- Joins the two leaves of a long hinge at the back of a washer's lid.
- The leaves mesh in 24 knuckles of 4.8 mm bore, 611.4 mm from the first outer face to the last. The thinner leaf's knuckles are 6.6 mm outside, and one of them is an end knuckle.
- It carries a 4 kg lid and up to 70 N from the stay, and turns through 80 degrees a few times a day.
- It must never creep out sideways, and nobody should be able to pull it by hand.
- Cleaner vapour and splashes reach it; the bores are bare of paint.
- One per washer, 10,000 washers a year.

With 24 knuckles sharing the load, strength is no issue; corrosion and creeping out are. I take 4.5 mm stainless 304 wire, which leaves 0.3 mm of play in the bores. That is enough to slide it through 611 mm of knuckles that are never quite in line.

The wire is straightened, cut and chamfered, pushed through, and then peened at both ends. A ready-made head at one end would also work, but it adds a heading step, and the other end has to be peened anyway.

Each head is 6.5 mm across and 1.5 mm thick. It overlaps the bore by 0.85 mm all round and stays within the 6.6 mm end knuckle. A head uses up about 3.1 mm of wire, so the blank is cut about 6 mm longer than the 611.4 mm shank.

The model, in build123d:

```python
"""Hinge pin. Both ends are peened once it is in the knuckles."""

from build123d import *

HINGE_L = 612
KNUCKLE_GAP = 0.6
HINGE_PIN_D = 4.5
HINGE_HEAD_D, HINGE_HEAD_H = 6.5, 1.5
HINGE_SHANK = HINGE_L - KNUCKLE_GAP

with BuildPart() as pin:
    Cylinder(HINGE_PIN_D / 2, HINGE_SHANK, rotation=(0, 90, 0))
    with BuildSketch(Plane.YZ.offset(HINGE_SHANK / 2)):
        Circle(HINGE_HEAD_D / 2)
    extrude(amount=HINGE_HEAD_H)
    mirror(about=Plane.YZ)

result = pin.part
```
